- Stores 15 litres of water-based disinfectant in a mobile robot. 300 a year.
- Datum: the middle of its standing face; x ahead, z up.
- It stands in a drip tray, 268 × 254 inside at the floor, rim 23 high. A pump hangs over the front end, from x = 96 on, 308 above the datum; only its foot, ahead of the reservoir, comes down to 295.
- Service door: 187 behind the datum, opening 326 wide, from z = 25 to 485. Staff pour through it; the filler plug needs a 50 bore.
- From above enter a 25 mm return hose in a seal for a 32 hole at (-31, -60), a 12 mm suction hose gripped by an 11 hole at (58, 85), and a float switch, also 32, at (63, -70).
- A drain boss for a 32 hole, with a 42 flange, sits on the rear face. Its coupling carries a dip tube that ends 3 above the inside floor, to drain what lies lower.
- A 25 wide strap crosses the top at x = 28.
- Load: 15 kg of liquid, 2.5 kPa at the bottom.

HDPE stands up to disinfectants, and rotational moulding makes a closed tank from a cheap tool, which suits 300 a year. It asks for round corners and an even wall: 22 outside radius, 4 thick. The neck's root has an outside radius of 5: at 1 the wall would mould thin there, and cracks could start. The slope has room for that: it is flat to 41.8 from the neck's axis, and the rounding ends at 40. The ports are bored afterwards in a jig.

The block of 264 × 250 × 280 fits the tray and stays 28 under the pump, enough to lift it over the tray's rim and the door's sill at 25. It holds about 16 litres, so a litre of air is left over a full load.

The upper rear edge is cut off at 45 degrees by 72, and the neck stands square on that slope, facing the door. The lowest point of its mouth is at 267, above the 15-litre level at about 253, so a full tank does not run out.

The drain sits at 45: its flange then starts at 24, on the flat just above the corner radius. The top stays flat under the strap.

The model, in FreeCAD:

```python
"""Reservoir. With its strap off and two hoses drawn, it lifts over the tray's rim and comes out by the door."""

import math
import FreeCAD as App
import Part
from FreeCAD import Vector

DECK_Z = 315  # the deck under the drip tray; this and the ports' places count from the robot's origin, on the floor and 63 ahead of the datum
TANK, TANK_X, TANK_R, TANK_WALL, TANK_CHAMFER = (264, 250, 280), -63, 22, 4, 72  # 15 litres
FILLER_D, FILLER_L, FILLER_BORE, DRAIN_Z = 70, 58, 50, 45  # the neck leans 45 degrees toward the door
TRAY_T = 2
TANK_Z = DECK_Z + TRAY_T
TANK_TOP = TANK_Z + TANK[2]
OVERFLOW = (-94, -60)
OVERFLOW_HOLE = 32
HOSE_HOLE = 11
SUCTION = (-5, 85)
FLOAT_HOLE = OVERFLOW_HOLE
TANK_FLOAT = (0, -70)
UP = Vector(0, 0, 1)
BACK = Vector(-1, 0, 0)


def pos(x, y, z):
    return App.Placement(Vector(x, y, z), App.Rotation())


def facing(point, way):
    """A place whose z points that way."""
    return App.Placement(Vector(*point), App.Rotation(UP, way))


TANK_AT = pos(TANK_X, 0, TANK_Z)
DRAIN = TANK_AT * facing((-TANK[0] / 2, 0, DRAIN_Z), BACK)
FILLER_ROOT = facing(((TANK_CHAMFER - TANK[0]) / 2, 0, TANK[2] - TANK_CHAMFER / 2), Vector(-1, 0, 1))  # on the reservoir
FILLER = TANK_AT * FILLER_ROOT * pos(0, 0, FILLER_L)


def holes(piece, places, d, datum, deep=6):
    """Holes at places of the product, in a piece that stands at datum."""
    drill = Part.makeCylinder(d / 2, 2 * deep, Vector(0, 0, -deep))
    return piece.cut([drill.transformed((datum.inverse() * p).toMatrix()) for p in places])


def tank_body(wall):
    x, y = TANK[0] / 2 - wall, TANK[1] / 2 - wall
    low, high = wall, TANK[2] - wall
    slant = TANK_CHAMFER - wall * (2 - math.sqrt(2))
    outline = Part.makePolygon([
        Vector(-x, -y, low),
        Vector(x, -y, low),
        Vector(x, -y, high),
        Vector(-x + slant, -y, high),
        Vector(-x, -y, high - slant),
        Vector(-x, -y, low),
    ])
    body = Part.Face(outline).extrude(Vector(0, 2 * y, 0))
    body = body.makeFillet(TANK_R - wall, body.Edges)
    neck = Part.makeCylinder(FILLER_D / 2 - wall, FILLER_L)
    neck = neck.transformed((FILLER_ROOT * pos(0, 0, -wall)).toMatrix())
    body = body.fuse(neck).removeSplitter()
    for end, radius in ((-1, 7 - wall), (0, 5 + wall)):  # the neck's mouth and root; a sharper root moulds thin
        edges = [e for e in body.Edges if not e.Degenerated]
        rims = [e for e in edges if isinstance(e.Curve, Part.Circle) and abs(e.Curve.Radius - FILLER_D / 2 + wall) < 0.01]
        rims.sort(key=lambda rim: rim.CenterOfMass.z)
        body = body.makeFillet(radius, [rims[end]])
    return body


TANK_PORTS = [
    (pos(*OVERFLOW, TANK_TOP), OVERFLOW_HOLE),
    (pos(*SUCTION, TANK_TOP), HOSE_HOLE),
    (pos(*TANK_FLOAT, TANK_TOP), FLOAT_HOLE),
    (FILLER, FILLER_BORE),
    (DRAIN, OVERFLOW_HOLE),
]

tank = tank_body(0).cut(tank_body(TANK_WALL))
for port, d in TANK_PORTS:
    tank = holes(tank, [port], d, TANK_AT)

result = tank
Part.show(result)
```
